An outboard bearing is wanted for the 20 mm cross shaft that racks a breaker in and out. The shaft's axis runs 56 mm in front of the breaker's moulded case, which offers two M6 threads 120 mm from the breaker's centre plane, 9 mm above and below the axis; a lever on the shaft's end has its inner face at 147 mm. Racking in presses the bearing toward the case with 3 kN, racking out pulls it away with 1.2 kN, and the shaft turns less than a quarter turn each time, by hand. The shaft also has closer bearings further in, so this one must not fight them. It has to work at either end of the shaft; 1,500 a year.

With slow, rare part-turns, a plain hole in steel will do as the bearing. I make it 20.5 mm, so that the inner bearings set the shaft's line and this one only takes the load.

The shape is an angle, 36 mm high, folded from 4 mm plate. Its web stands on edge to the case. Racking in, it presses 6 mm outside the line where the foot begins to lie flat: 3 kN x 6 mm over 96 mm³ is 188 MPa in the bend. Its outer face is 138 mm from the centre plane, 9 mm inside the lever. The foot turns inward to the two screws.

Pulling out is harder on it, because the foot then bends about its screws: 1.2 kN x 16 mm over the 59 mm³ that their holes leave is 327 MPa, not counting the grip of the screw heads. S235 would yield at that, hence S355. The piece is symmetrical about the shaft's height, so half a turn makes it fit the other end. It is laser-cut, folded once, tumbled and zinc-plated.

CAD program (OpenSCAD, mm):

```openscad
// Shaft bracket. The origin is on the shaft's axis, in the web's outer face;
// x runs inward along the shaft, y toward the case.
// CASE_FRONT and LEVER_SHAFT[0] are depths from one plane in front of both: only their difference, 56, counts here.

$fn = 96;

CLEAR = 7;
CASE_FRONT = 120;
PLATE = 4;
PLATE_SCREW_U = 18;
SHAFT = 20;
OUTER_PLAY = 0.5;
BRACKET_SCREW = 9;
LEVER_SHAFT = [64, 100];

deep = CASE_FRONT - LEVER_SHAFT[0];
width = 36;
bend = PLATE;  // inside radius of the fold
eps = 0.01;

function polar(radius, angle, centre = [0, 0]) =
    centre + radius * [cos(angle), sin(angle)];

function arc(radius, start, end, centre, steps = $fn / 4) =
    [for (i = [0 : steps]) polar(radius, start + (end - start) * i / steps, centre)];

// The section of folded sheet.
module bent() {
    reach = PLATE_SCREW_U + 10;
    centre = [PLATE + bend, deep - PLATE - bend];
    polygon(concat(
        [[reach, deep]],
        arc(bend + PLATE, 90, 180, centre),
        [[0, -width / 2], [PLATE, -width / 2]],
        arc(bend, 180, 90, centre),
        [[reach, deep - PLATE]]
    ));
}

difference() {
    linear_extrude(width, center = true)
        bent();

    translate([-eps, 0, 0])
        rotate([0, 90, 0])
            cylinder(d = SHAFT + OUTER_PLAY, h = PLATE + 2 * eps);

    for (z = [-BRACKET_SCREW, BRACKET_SCREW])
        translate([PLATE_SCREW_U, deep - PLATE - eps, z])
            rotate([-90, 0, 0])
                cylinder(d = CLEAR, h = PLATE + 2 * eps);
}
```
